A wing servo's middle body carries its drive and screws into a dry wing. Datum: X mid-length, Y mid-thickness, Z case underside; mm.

- 20×7 covers meet it at Z 7.3 and 13.2; they locate it by openings 6.1 wide from X −2.1 to 8.5 with a nose 3.6 wide to X 9.5 (lower) and 6.2 wide, end centres X −5 and 4.8 (upper). 0.8 screws: (±9.25, ±2.7).
- 1.4 wing screws along Y: X ±11.7, Z 10.9.
- Motor 7.0×10.5, X −5.89, front Z 11.3; boss 2.4; pinion 1.8, Z 11.9–12.7.
- Potentiometer 7.3×6.9, X 4.8, top Z 10.8; spigot 4.29.
- Bearing 5×1.5, X 4.8, foot Z 11.
- Gear pins: 0.6 at X −2.825, wheels 4.8 from Z 12.1, 5.5 from 13.05; 0.8 at X 0.675, wheel 5.7 from 12.6.
- Board top Z 6.1, bare at (0, ±2.65).
- Output wheel 6.1 from Z 14.45; the lug under it, 0.8 wide, Z 13.7, radius 3, stops at ±90°.
- Stall 0.177 N·m; bearing 31 N radial, 50 N down.
- 5,000 yearly.

The motor is as wide as the body, so its 7.03 mm bore has to break through both broad faces. I open it there as clean windows, 2.4 mm wide, which leaves edges of 0.2 mm. The potentiometer gets a slot right through.

I mill it from 7075-T6: underside and outline first, then the gear deck with the seats of the motor's boss, the bearing and the pins in one set-up, because the gears' centres depend on them.

The bearing's seat is a whole ring. Its floor is only 0.2 mm thick over the potentiometer, but 50 N gives 50/(π × 5.01 × 0.2) = 16 MPa in shear. Bending governs: the floor is a ledge 0.355 mm wide round the spigot's hole, and with the load at its inner edge it sees 6 × 50/(π × 5.01) × 0.355/0.2² = 169 MPa, about a third of the alloy's yield. Small pads round the pins carry the gear stacks.

Lips with 0.03 mm of play enter both covers. A step in the upper lip stops the output's lug. Two feet reach down to the board's bare edges.

The lugs are 4 × 1 mm with R0.8 roots. Stall torque puts 7.6 N on each lug, about 10 MPa at the fillet.

CAD program (build123d, mm):

```python
"""Frame."""

import math
from build123d import *

LENGTH = 20.0
THICK = 7.0
LOW_SEAM, HIGH_SEAM = 7.3, 13.2
CORNER_R = 0.5
LUG_SPAN, LUG_W, LUG_T, LUG_Z = 26.2, 4.0, 1.0, 10.9
LUG_R, LUG_ROOT_R, LUG_HOLE, LUG_PITCH = 1.0, 0.8, 1.6, 23.4
MOTOR_WINDOW, POT_WINDOW, POT_TOP = 2.4, 7.4, 10.8
LEAD_IN, ENTRY = 0.1, 0.2  # chamfers of holes, and of lips and mouths: what walls of 0.4 leave room for
SLIP = 0.03  # play of locating fits
SCREW_X, SCREW_Y = 9.25, 2.7
SCREW_HOLE = 0.9
SCREWS = [(sx * SCREW_X, sy * SCREW_Y) for sx in (-1, 1) for sy in (-1, 1)]
MOTOR_TOP = 11.3
MOTOR_BORE = 7.03  # with room for the adhesive
BOSS_BORE = 2.41
STAGES = [
    (0.125, 12, 37, 0.4),
    (0.125, 12, 44, 0.35),
    (0.14, 12, 38, 0.4),
    (0.2, 9, 26, 0.8),
    (0.25, 10, 23, 1.2),
]
DECK_Z = 12.0
WHEEL_GAP = 0.1
CENTRES = [module * (pinion + wheel) / 2 for module, pinion, wheel, _ in STAGES]
LEVELS = [DECK_Z + WHEEL_GAP + sum(s[3] + WHEEL_GAP for s in STAGES[:k]) for k in range(len(STAGES))]
OUTPUT_X = 4.8
PIN_B_X = OUTPUT_X - CENTRES[4]
PIN_A_X = PIN_B_X - CENTRES[1]
MOTOR_X = PIN_A_X - CENTRES[0]
PIN_A_D = 0.6
PIN_B_D = 0.8
PIN_B_Z = 11.25
PIN_PRESS, PIN_END_ROOM = 0.01, 0.05
BEARING_D = 5.0
BEARING_W = 1.5
BEARING_SEAT = 5.01  # bonded with retaining compound, as a press would close its play
RECESS_Z = LEVELS[1] - WHEEL_GAP
BEARING_Z = RECESS_Z - BEARING_W
STOP_W = 0.8
STOP_H = 0.75
STOP_X, STOP_FLOOR = OUTPUT_X - STOP_W / 2, LEVELS[4] - STOP_H - WHEEL_GAP
CAVITY_R = 3.1
CAVITY_X = -5.0
RECESS_R, FIRST_ROOM_R, PINION_ROOM_R, THRUST_PAD_D = 2.95, 2.55, 1.4, 1.4
SPIGOT_TOP = LEVELS[4] - WHEEL_GAP
SPIGOT_CUTS = (-4.6, 2.9)
POCKET_X, POCKET_L, POCKET_W, POCKET_R = -0.75, 2.3, 4.0, 1.1
LIP_H = 0.5
FOOT_X, FOOT_Y, FOOT_L, FOOT_W = 0.0, 2.65, 2.0, 0.6  # the board is bonded on two feet, clear of its copper
ROOM_R = 1.1
NOSE_X, NOSE_W = 9.5, 3.6  # end and width of the nose of the bottom cover's opening
POT_SEAT = 4.3
BOARD_T = 0.8
BOARD_Z = 5.3
BOARD_TOP = BOARD_Z + BOARD_T
ON_BASE = (Align.CENTER, Align.CENTER, Align.MIN)


def level(z):
    return Plane.XY.offset(z)


def pin_hole(x, d, z_open, z_end):
    """A blind reamed hole with the drill's point, from z_open to z_end."""
    point = math.copysign(0.3 * d, z_end - z_open)
    with BuildPart(mode=Mode.PRIVATE) as hole:
        with BuildSketch(Plane.XZ):
            Polygon((x, z_open), (x + d / 2, z_open), (x + d / 2, z_end), (x, z_end + point), align=None)
        revolve(axis=Axis((x, 0, 0), (0, 0, 1)))
    return hole.part


def mouth(x, d, z, way, size=LEAD_IN):
    """The chamfer of a hole that opens at z and runs up (way 1) or down (way -1)."""
    with BuildPart(mode=Mode.PRIVATE) as cone:
        with BuildSketch(Plane.XZ):
            Polygon((x, z), (x + d / 2 + size, z), (x + d / 2, z + way * size), (x, z + way * size), align=None)
        revolve(axis=Axis((x, 0, 0), (0, 0, 1)))
    return cone.part


def spigot_outline():
    """The two lips that locate the gear cover."""
    with BuildSketch(mode=Mode.PRIVATE) as outline:
        with Locations(((CAVITY_X + OUTPUT_X) / 2, 0)):
            SlotCenterToCenter(OUTPUT_X - CAVITY_X, 2 * CAVITY_R - SLIP)
        with Locations((sum(SPIGOT_CUTS) / 2, 0)):
            Rectangle(SPIGOT_CUTS[1] - SPIGOT_CUTS[0], THICK, mode=Mode.SUBTRACT)
    return outline.sketch


def lip_outline():
    """The lip that enters the nose of the bottom cover."""
    with BuildSketch(mode=Mode.PRIVATE) as outline:
        with Locations((NOSE_X - SLIP, 0)):
            RectangleRounded(NOSE_W, NOSE_W - SLIP, ROOM_R, align=(Align.MAX, Align.CENTER))
        with Locations((OUTPUT_X, 0)):
            Rectangle(POT_WINDOW, THICK, mode=Mode.SUBTRACT)
    return outline.sketch


with BuildPart() as frame:
    # Lugs
    with BuildSketch(level(LUG_Z)) as plan:
        RectangleRounded(LENGTH, THICK, CORNER_R)
        Rectangle(LUG_SPAN, LUG_T)
        fillet([v for v in plan.vertices() if abs(v.Y) < LUG_T and abs(v.X) < LUG_PITCH / 2], LUG_ROOT_R)
    extrude(amount=LUG_W / 2, both=True)
    fillet([e for e in frame.edges().filter_by(Axis.Y) if abs(e.center().X) > LUG_PITCH / 2], LUG_R)
    with Locations(Plane.XZ):
        with Locations((-LUG_PITCH / 2, LUG_Z), (LUG_PITCH / 2, LUG_Z)):
            Hole(LUG_HOLE / 2)
    with BuildSketch(level(LOW_SEAM)):
        RectangleRounded(LENGTH, THICK, CORNER_R)
    extrude(amount=HIGH_SEAM - LOW_SEAM)
    # Lips for both covers
    with BuildSketch(level(HIGH_SEAM)):
        add(spigot_outline())
    extrude(amount=SPIGOT_TOP - HIGH_SEAM)
    chamfer(frame.edges().group_by(Axis.Z)[-1], ENTRY)
    with BuildSketch(level(LOW_SEAM)):
        add(lip_outline())
    extrude(amount=-LIP_H)
    # Feet for the board
    with BuildSketch(level(LOW_SEAM)):
        with Locations((FOOT_X, -FOOT_Y), (FOOT_X, FOOT_Y)):
            Rectangle(FOOT_L, FOOT_W)
    extrude(amount=BOARD_TOP - LOW_SEAM)
    # Recess for the gears, deeper for the first stage, with a pad for each pin's stack to stand on
    with BuildSketch(level(RECESS_Z)):
        with Locations(((PIN_A_X + PIN_B_X) / 2, 0)):
            SlotCenterToCenter(PIN_B_X - PIN_A_X, 2 * RECESS_R)
    extrude(amount=SPIGOT_TOP - RECESS_Z, mode=Mode.SUBTRACT)
    with BuildSketch(level(DECK_Z)):
        with Locations((PIN_A_X, 0)):
            Circle(FIRST_ROOM_R)
        with Locations(((MOTOR_X + PIN_A_X) / 2, 0)):
            SlotCenterToCenter(PIN_A_X - MOTOR_X, 2 * PINION_ROOM_R)
    extrude(amount=SPIGOT_TOP - DECK_Z, mode=Mode.SUBTRACT)
    with Locations((PIN_A_X, 0, DECK_Z), (PIN_B_X, 0, RECESS_Z)):
        Cylinder(THRUST_PAD_D / 2, WHEEL_GAP, align=ON_BASE)
    # Step in the lip, whose two faces stop the output's lug
    with Locations((STOP_X, 0, STOP_FLOOR)):
        Box(THICK, THICK, SPIGOT_TOP - STOP_FLOOR, align=(Align.MIN, Align.CENTER, Align.MIN), mode=Mode.SUBTRACT)
    # Seat of the ball bearing, whole all round, with its shoulder and a wider way in
    with BuildSketch(Plane.XZ):
        with Locations((OUTPUT_X, 0)):
            seat, way_in = BEARING_SEAT / 2, BEARING_D / 2 + LEAD_IN
            Polygon((0, BEARING_Z), (seat, BEARING_Z), (seat, RECESS_Z - LEAD_IN), (way_in, RECESS_Z), (way_in, SPIGOT_TOP), (0, SPIGOT_TOP), align=None)
    revolve(axis=Axis((OUTPUT_X, 0, 0), (0, 0, 1)), mode=Mode.SUBTRACT)
    # Motor bore and its windows
    with BuildSketch(level(LOW_SEAM)):
        with Locations((MOTOR_X, 0)):
            Circle(MOTOR_BORE / 2)
            Rectangle(MOTOR_WINDOW, 2 * THICK)
    extrude(amount=MOTOR_TOP - LOW_SEAM, mode=Mode.SUBTRACT)
    # Slot for the potentiometer, and a lightening pocket beside it
    with BuildSketch(level(LOW_SEAM)):
        with Locations((OUTPUT_X, 0)):
            Rectangle(POT_WINDOW, 2 * THICK)
        with Locations((POCKET_X, 0)):
            RectangleRounded(POCKET_L, POCKET_W, POCKET_R)
    extrude(amount=POT_TOP - LOW_SEAM, mode=Mode.SUBTRACT)
    # Seats of the motor's boss, the potentiometer's spigot and the pins
    for x, d in ((MOTOR_X, BOSS_BORE), (OUTPUT_X, POT_SEAT), (PIN_A_X, PIN_A_D - PIN_PRESS)):
        with Locations((x, 0, DECK_Z)):
            Hole(d / 2)
    add(pin_hole(PIN_B_X, PIN_B_D - PIN_PRESS, LEVELS[1], PIN_B_Z + PIN_END_ROOM), mode=Mode.SUBTRACT)
    for x, d, z, way in ((MOTOR_X, MOTOR_BORE, LOW_SEAM, 1), (MOTOR_X, BOSS_BORE, MOTOR_TOP, 1),
                         (PIN_A_X, PIN_A_D - PIN_PRESS, LEVELS[0], -1), (PIN_B_X, PIN_B_D - PIN_PRESS, LEVELS[1], -1)):
        add(mouth(x, d, z, way), mode=Mode.SUBTRACT)
    with Locations(*[(x, y, HIGH_SEAM) for x, y in SCREWS]):
        Hole(SCREW_HOLE / 2)

result = frame.part
```
